The large middle wheel of a robot's track turns on a fixed axle, and one M6 screw clamps the axle's outer end to the frame with about 6 kN. The frame there is 11 mm thick and has only a plain 6.6 mm hole, so a piece is needed to take the screw's head and spread its clamp. Measured from the hole, the frame's flat face reaches 48 mm forward, 82 mm back and 23 mm up. Nothing may stand more than 12 mm out from that face, the line of the fender, or catch on cables and kerbs. The axle's thread is 17 mm deep. Grit and water reach it. The yearly need is 40.

A thick washer with a sunk head does this job. I cut it from 6 mm 6061 plate, 60 × 44 mm, and countersink one M6 hole. The sink is 3.4 mm deep, so 2.6 mm of straight hole remains beneath and the head ends flush. The cap stands 6 mm out, half of what the fender line allows.

An M6 × 30 screw passes 6 mm of cap and 11 mm of frame and leaves 13 mm in the axle's 17 mm thread. The corners have 12 mm radii and the edges are tumbled, so slanting cables slide off. But a square rim would be a step 6 mm high, and an upright cable under 12 mm thick or a kerb's edge would catch on it. So the outer edge has a 5 mm bevel at 45° all round, and they ride up over the cap. The plate reaches 17 mm above the hole and 27 below. Against turning, the clamp's friction alone gives 6 kN × 0.15 × about 7 mm, or some 6 N m. A kerb that drags at the lower edge, 27 mm from the hole, overcomes that with about 230 N, so I also glue the cap to the frame's face with epoxy. Even at 1 N/mm², its 2,480 mm² of glue, on average some 20 mm from the hole, adds about 50 N m. Both faces are roughened and degreased first. The epoxy that squeezes out is smoothed into a slope against the 1 mm of rim below the bevel, so thin cables find no step there either. When the screw is taken out, the cap stays on the frame. Anodising protects it from the wet.

CAD program (build123d, mm):

```python
"""Axle cap, glued to the frame's face with epoxy, which also fills the corner below the bevel."""

from build123d import *

RAIL_T = 6
CLEAR = {2: 2.4, 2.5: 2.9, 3: 3.4, 4: 4.5, 5: 5.5, 6: 6.6, 8: 9}  # clearance holes
X, Y, Z = Vector(1, 0, 0), Vector(0, 1, 0), Vector(0, 0, 1)


def frame(origin, z_dir, x_dir=None):
    """A plane at origin whose normal is z_dir."""
    z_dir = Vector(z_dir).normalized()
    return Plane(Vector(origin), x_dir or (Y if abs(z_dir.X) > 0.9 else X - z_dir * z_dir.X), z_dir)


def rounded(corners):
    """A face through corners (x, y) or (x, y, radius)."""
    face = Face(Wire.make_polygon([c[:2] for c in corners]))
    for c in corners:
        if len(c) > 2 and c[2]:
            face = face.fillet_2d(c[2], [face.vertices().sort_by_distance((*c[:2], 0))[0]])
    return face if face.normal_at().Z > 0 else -face


def turn(section):
    """Revolves the half section (diameter, z) about z."""
    return Solid.revolve(Face(Wire.make_polygon([(d / 2, 0, z) for d, z in section])), 360, Axis.Z)


def sink(origin, way, size, depth):
    """Clearance hole with a 90 degree countersink for an ISO 10642 head; way points into the work."""
    head, hole = 2.24 * size, CLEAR[size]
    return frame(origin, way).location * turn([(0, -1), (head, -1), (head, 0), (hole, (head - hole) / 2), (hole, depth), (0, depth)])


def cut(*tools):
    add(list(tools), mode=Mode.SUBTRACT)


def holes(diameter, points):
    """Round holes in the open sketch."""
    add([Pos(*p) * Face(Wire.make_circle(diameter / 2)) for p in points], mode=Mode.SUBTRACT)


corners = [(-30, -27, 12), (30, -27, 12), (30, 17, 12), (-30, 17, 12)]
thickness = RAIL_T
plain = ()
sunk = [(0, 0)]
hand = 1
more = ()
cut_outs = ()
bevel = 5  # at 45 degrees round the outer face, so that cables and kerbs ride over it

with BuildPart() as part:
    with BuildSketch():
        add(rounded(corners))
        holes(CLEAR[6], [*plain, *sunk])
        for diameter, points in more:
            holes(diameter, points)
        for cut_out in cut_outs:
            add(cut_out, mode=Mode.SUBTRACT)
    extrude(amount=thickness)
    chamfer(part.faces().sort_by(Axis.Z)[-1].outer_wire().edges(), bevel)
    if sunk:
        cut(*[sink((*p, thickness if hand > 0 else 0), -Z * hand, 6, thickness) for p in sunk])

result = part.part
```
